Fixed axle of a track roller on a tracked carrier; 900 a year.

- Datum: the track's middle plane; distances run along the axle.
- Two 25 x 52 x 15 sealed ball bearings sit in the roller, their near faces 36 mm each side of the datum. Their inner rings stand still.
- Inner frame plate: from 68.7 to 76.6 mm inboard. Its slot is 16.5 mm wide and open at the bottom, with an arched top end of 25.1 mm diameter.
- Outer frame plate: from 68.7 to 75.0 mm outboard. Its slot is 16.5 mm wide, open at the bottom, with a round top end.
- The hull wall is 15.9 mm behind the inner plate, so no tool reaches there.
- Load: 8.1 kN upward on the roller when the machine crosses a sill.
- The axle must not spin, and comes out downward with its roller. Mud and water.

Only the outer end can be reached, so the inner end has to lock itself. Two milled flats leave a neck 16 mm wide that hooks into the inner slot and cannot turn. A 5 mm head behind the plate keeps it there, with 0.6 mm of play each way. Outboard, a shoulder and an M16 stud clamp the other plate with a single nut.

Each bearing passes on 4.05 kN, 29 mm from the inner plate's middle: 118 N m. On the 25 mm seat that is 77 MPa, which suits plain C45.

The axle is turned from 31.75 mm bright bar, whose skin stays as the collar between the bearings. The seats are 24.98 mm, a sliding fit, since the inner rings stand still. Beyond them the axle drops to 24.6 mm, so the bearings pass easily.

The part in CadQuery (millimetres):

```python
"""Roller axle."""

import cadquery as cq

SIDES = (1, -1)  # one flat on each side of the neck
HULL_W = 405
PAD_T = 15.875
TRACK_W = 160
TRACK_X = 750 / 2 - TRACK_W / 2
ROLLER_BEARING, ROLLER_SPAN, ROLLER_COLLAR = (25, 52, 15), 72, 31.75  # 6205
AXLE_PLAY = 0.02
INNER_T = 7.94
INNER_X = HULL_W / 2 + PAD_T
FRAME_X = INNER_X + INNER_T
FRAME_IN = 2 * (TRACK_X - FRAME_X)
ROLLER_STUD, ROLLER_FLATS, ROLLER_HEAD = 32, 16, 5
ROLLER_FLOAT = 0.6


def axle_end(bearing, span, collar, shoulder):
    """From the collar outward: bearing seat, then a land that the bearing slides over."""
    seat, end = (bearing[0] - AXLE_PLAY) / 2, span / 2 + bearing[2]
    land = bearing[0] / 2 - 0.2
    return [(collar / 2, span / 2), (seat, span / 2), (seat, end), (land, end + 1), (land, shoulder - 0.5), (land - 0.5, shoulder)]


def roller_axle_ends():
    """Inboard, a plain land that runs through the inner plate; outboard, a stud."""
    shoulder, seat = FRAME_IN / 2, (ROLLER_BEARING, ROLLER_SPAN, ROLLER_COLLAR)
    head, tip = shoulder + INNER_T + ROLLER_FLOAT + ROLLER_HEAD, shoulder + ROLLER_STUD
    return axle_end(*seat, head) + [(0, head)], axle_end(*seat, shoulder) + [(8, shoulder), (8, tip - 1.5), (6.5, tip), (0, tip)]


ROLLER_NECK = (-FRAME_IN / 2 - INNER_T - ROLLER_FLOAT, -FRAME_IN / 2 + ROLLER_FLOAT)

inboard, outboard = roller_axle_ends()
axle = (
    cq.Workplane("XZ")
    .polyline(outboard + [(r, -z) for r, z in inboard[::-1]])
    .close()
    .revolve(360, (0, 0, 0), (0, 1, 0))
)
flats = (
    cq.Workplane("XY", origin=(0, 0, ROLLER_NECK[0]))
    .pushPoints([(s * ROLLER_FLATS, 0) for s in SIDES])
    .rect(ROLLER_FLATS, ROLLER_COLLAR)
    .extrude(ROLLER_NECK[1] - ROLLER_NECK[0])
)

result = axle.cut(flats)
```
